- Covers the rear of the knee's inner side on a robot's left leg, where the shin's frame grips the knee drive.
- Datum: knee centre; axis along x, with −x toward the other leg; +y to the back, z up.
- Frame plate: a round 54 mm across, with a neck 44 mm wide down to z = −60; both from x = −36 to −46. M3 threads in its outer face at y = 14, z = −32 and −44.
- Thigh shells: turn about the knee axis and fill everything from x = −15 outward. From there toward the other leg, they leave a radius of 57.5 mm about the axis free.
- Shin front shell: meets at y = 0. Its edge reaches x = −55 and arches over the knee at z = 55.
- Shin back shell: ends at z = −57.4.
- The knee folds to 130°. Behind it, outside the 57.5 mm radius, only 23° from the shin's axis is free of the thigh.
- One per robot, 100 a year; wiped daily.

The thigh turns right beside this piece, so the cover stops at x = −16, 1 mm short of it. From there it bulges to x = −55 and domes over the knee, flush with the front shell's edge.

Behind and below the axis it must make way for the folded thigh, so it is cut back at 22.5°. That cut alone would lay the frame's plate bare. A disc of 55 mm radius about the axis is therefore left standing, and it turns 2.5 mm clear inside the thigh. One of 35 mm would cover the 27 mm radius of the plate, but the cut would then take over a quarter of the upper screw's post and open its hole, and up to 8.6 mm of the plate's neck would stay bare. Even with 55 mm the neck isn't quite covered. Up to 1 mm of the neck's edge then stays bare near z = −51, since covering that too would take the full 57.5 mm.

Both screws enter from the inner side of the leg, where they show least, through posts that stand on the plate. The cover comes off sideways without disturbing the shin's other shells.

It is printed from PA12 powder, with a 2 mm wall, then sanded and painted. Where the disc's edge crosses the back wall, the wall runs out to nothing, so sanding takes it back there by up to 4 mm, until it is 1 mm thick. So few small domed pieces a year would not repay a mould.

The model, in CadQuery:

```python
"""Left knee cover."""

import math
import cadquery as cq

CLEARANCE = {2: 2.4, 2.5: 2.9, 3: 3.4, 4: 4.5, 6: 6.6}
KNEE_FACE = -36
KNEE_PLATE = 10
WALL = 2
SEAM = 0.4
POST = 9
POST_FLOOR = 3
WELL = 6.2
KNEE_SPLIT = -15
SHIN_NOTCH = 22.5
SHIN_ROWS = [(-262, 48, 45, 55, 2.7), (-220, 52, 47, 56, 2.7), (-170, 56, 50, 57, 2.8), (-110, 56, 50, 57, 3.1), (-45, 54, 48, 55, 3.1), (0, 55, 55, 55, 3.2)]
KNEE_FIXINGS = [(14, -32), (14, -44)]


def polar(radius, angle):
    return radius * math.cos(math.radians(angle)), radius * math.sin(math.radians(angle))


RIM = [360 * k / 32 for k in range(32)]


def rim(half, ahead, behind, fullness):
    """Points round a superellipse."""
    points = []
    for c, s in (polar(1, a) for a in RIM):
        scale = (abs(c) ** fullness + abs(s) ** fullness) ** (-1 / fullness)
        points.append((half * c * scale, (behind if s > 0 else ahead) * s * scale))
    return points


def closed_curve(points):
    edge = cq.Edge.makeSpline(points, periodic=True, parameters=list(range(len(points) + 1)))
    return cq.Wire.assembleEdges([edge])


def even(rows, count):
    """Rows at even steps, on curves that pass through the given ones and never overshoot them."""
    steps = [math.hypot(b[0] - a[0], max(abs(v - u) for u, v in zip(a[1:-1], b[1:-1]))) for a, b in zip(rows, rows[1:])]
    rates = [[(v - u) / h for u, v in zip(a, b)] for a, b, h in zip(rows, rows[1:], steps)]
    slopes = [rates[0], *([2 * p * q / (p + q) if p * q > 0 else 0 for p, q in zip(a, b)] for a, b in zip(rates, rates[1:])), rates[-1]]
    out = []
    for i in range(count):
        s, k = i * sum(steps) / (count - 1), 0
        while k < len(steps) - 1 and s > steps[k]:
            s, k = s - steps[k], k + 1
        t, h = s / steps[k], steps[k]
        out.append([(1 + 2 * t) * (1 - t) ** 2 * a + t * (1 - t) ** 2 * h * p + t * t * (3 - 2 * t) * b + t * t * (t - 1) * h * q
                    for a, b, p, q in zip(rows[k], rows[k + 1], slopes[k], slopes[k + 1])])
    return out


def rings(rows, count):
    return [[cq.Vector(u, v, row[0]) for u, v in rim(*row[1:])] for row in even(rows, count)]


def knee_rings(row):
    """Rings that close a limb with its own section, turned about the knee."""
    z, half, radius, _, n = row
    out = []
    for h in (radius * math.sin(math.radians(a)) for a in range(12, 85, 12)):
        wide, deep = half * (1 - (h / radius) ** n) ** (1 / n), math.sqrt(radius ** 2 - h ** 2)
        ring = []
        for c, s in (polar(1, a) for a in RIM):
            k = root(lambda k: abs(k * wide * c / half) ** n + (math.hypot(k * deep * s, h) / radius) ** n - 1, 0, 1.5)
            ring.append(cq.Vector(k * wide * c, k * deep * s, z + h))
        out.append(ring)
    return out


def root(f, low, high):
    for _ in range(32):
        middle = (low + high) / 2
        low, high = (middle, high) if f(middle) * f(low) > 0 else (low, middle)
    return low


def skin(grid):
    """The outer body through rings of points, and the room inside its wall: open at the bottom, shut at the top."""
    inner = []
    for i, ring in enumerate(grid):
        before, after = grid[max(i - 1, 0)], grid[min(i + 1, len(grid) - 1)]
        normals = [(ring[(k + 1) % len(ring)] - ring[k - 1]).cross(after[k] - before[k]).normalized() for k in range(len(ring))]
        inner.append([p - n * WALL for p, n in zip(ring, normals)])

    def flat(ring, z):
        return [cq.Vector(p.x, p.y, z) for p in ring]

    inner[0] = flat(inner[0], grid[0][0].z)
    stop = grid[-1][0].z - WALL
    last = inner.pop()
    while max(p.z for p in inner[-1]) > stop - 0.1:
        last = inner.pop()
    inner.append(flat(last, stop))
    return tuple(cq.Workplane(obj=cq.Solid.makeLoft([closed_curve(ring) for ring in g])) for g in (grid, inner))


def knee_posts(x, diameter, length):
    """Round bars on the knee's fixings, from x out to the left."""
    return cq.Workplane("YZ", origin=(x, 0, 0)).pushPoints(KNEE_FIXINGS).circle(diameter / 2).extrude(-length)


def knee_notch(angle, cheek):
    """What the shin gives up behind the knee so that it can fold. A disc of radius cheek stays."""
    lip = 10
    slope = math.tan(math.radians(angle))
    plane = cq.Workplane("YZ", origin=(-70, 0, 0))
    wedge = plane.polyline([(lip * slope, -lip), (70, -lip), (70, -70 / slope)]).close().extrude(140)
    return wedge.cut(plane.circle(cheek).extrude(140))


KNEE_SEAT_X = KNEE_FACE - KNEE_PLATE
KNEE_COVER_Z = -57  # where the knee cover meets the back of the shin


def make_left_knee_cover():
    """The back of the knee's inner cheek."""
    outer, room = skin(rings(SHIN_ROWS, 22) + knee_rings(SHIN_ROWS[-1]))
    quarter = (
        cq.Workplane("XY")
        .box(100, 100, 200, centered=False)
        .translate((KNEE_SPLIT - 1 - 100, SEAM / 2, KNEE_COVER_Z))
    )
    return (
        outer.intersect(quarter)
        .cut(room.cut(knee_posts(KNEE_SEAT_X, POST, 300)))
        .cut(knee_notch(SHIN_NOTCH, 55))  # keeps both screw posts whole, and turns 2.5 mm inside the thigh
        # a sunk seat for each screw
        .cut(knee_posts(KNEE_SEAT_X + 3, CLEARANCE[3], 3 + POST_FLOOR))
        .cut(knee_posts(KNEE_SEAT_X - POST_FLOOR, WELL, 150 - POST_FLOOR))
    )


result = make_left_knee_cover()
```
